Inside a robot's elbow housing, a small servo motor drives a toothed belt. This part joins the motor to the housing and lets a fitter tension the belt.

The motor's axis is the datum, with the belt pulling straight down. The motor has a 60 mm square face, a 50 mm pilot 3 mm high, and four 5.5 mm holes on a 70 mm circle at 45°. The housing has two machined ribs with four M5 threads, 76 mm apart across and 26 mm apart in height, centred on the motor. The ribs lie on the pulley's side of the motor, and the screws go in from the motor's side.

The motor must move 2 mm up and down from the middle. Belt pull on the shaft is about 250 N, 20 mm beyond the ribs' faces. Everything goes in through an opening 108 mm wide. 600 a year, in a dry, closed room.

A flat plate does it, clamped between motor and ribs. It is 92 × 62 mm: wide enough to put the rib screws outside the motor's 60 mm body, where their heads have nearly 4 mm to spare, and still narrow enough for the 108 mm opening.

The four rib holes are upright slots, 5.5 mm wide with 4 mm of travel, which gives the 2 mm each way. Friction holds the setting: four M5 at about 5 kN and a friction of 0.15 grip 3 kN, against 250 N from the belt.

The motor's screws come from its own side, so the plate carries the threads. At 6 mm thick it gives M5 a little more than its own diameter of thread. The pilot hole is 50.3 mm, since the belt's tension and not the hole sets the final position.

Mild steel S235 is cut by laser, slots included; the threads are drilled and tapped in a jig, and the plate is zinc plated.

The model, in FreeCAD:

```python
"""Roll motor plate, laid flat on its motor side: the motor's axis is z, and the belt pulls toward -y."""

import math
import FreeCAD as App
import Part
from FreeCAD import Vector

CLEAR = {3: 3.4, 4: 4.5, 5: 5.5, 6: 6.6, 8: 9, 10: 11, 12: 13.5}


def polar(r, angle):
    return r * math.cos(math.radians(angle)), r * math.sin(math.radians(angle))


def ring(d, count, start=0):
    return [polar(d / 2, start + 360 * k / count) for k in range(count)]


def grid(a, b, x=0, y=0):
    return [(x + i * a / 2, y + j * b / 2) for i, j in ((1, 1), (-1, 1), (-1, -1), (1, -1))]


SERVO_60 = {"pilot": 50, "circle": 70, "m": 5}  # m: its four screws
ROLL_PLATE_THICK = 6
ROLL_PLATE, ROLL_PLATE_BOLTS, SLOT_TRAVEL = (92, 62), (76, 26), 4


def hole(x, y, d):
    return Part.makeCylinder(d / 2, ROLL_PLATE_THICK + 2, Vector(x, y, -1))


def slot(x, y, m):
    """A screw's clearance hole, drawn out along y by the travel."""
    r, h = CLEAR[m] / 2, SLOT_TRAVEL / 2
    a, b = Vector(x + r, y - h, -1), Vector(x + r, y + h, -1)
    c, d = Vector(x - r, y + h, -1), Vector(x - r, y - h, -1)
    edges = [
        Part.LineSegment(a, b).toShape(),
        Part.Arc(b, Vector(x, y + h + r, -1), c).toShape(),
        Part.LineSegment(c, d).toShape(),
        Part.Arc(d, Vector(x, y - h - r, -1), a).toShape(),
    ]
    return Part.Face(Part.Wire(edges)).extrude(Vector(0, 0, ROLL_PLATE_THICK + 2))


length, width = ROLL_PLATE
plate = Part.makeBox(length, width, ROLL_PLATE_THICK, Vector(-length / 2, -width / 2, 0))
upright = [e for e in plate.Edges if e.BoundBox.ZLength > ROLL_PLATE_THICK / 2]
plate = plate.makeFillet(5, upright)

cutters = [slot(x, y, 5) for x, y in grid(*ROLL_PLATE_BOLTS)]
cutters.append(hole(0, 0, SERVO_60["pilot"] + 0.3))
# tapped right through, at the thread's nominal diameter
cutters += [hole(x, y, SERVO_60["m"]) for x, y in ring(SERVO_60["circle"], 4, 45)]

result = plate.cut(Part.makeCompound(cutters))
Part.show(result)
```
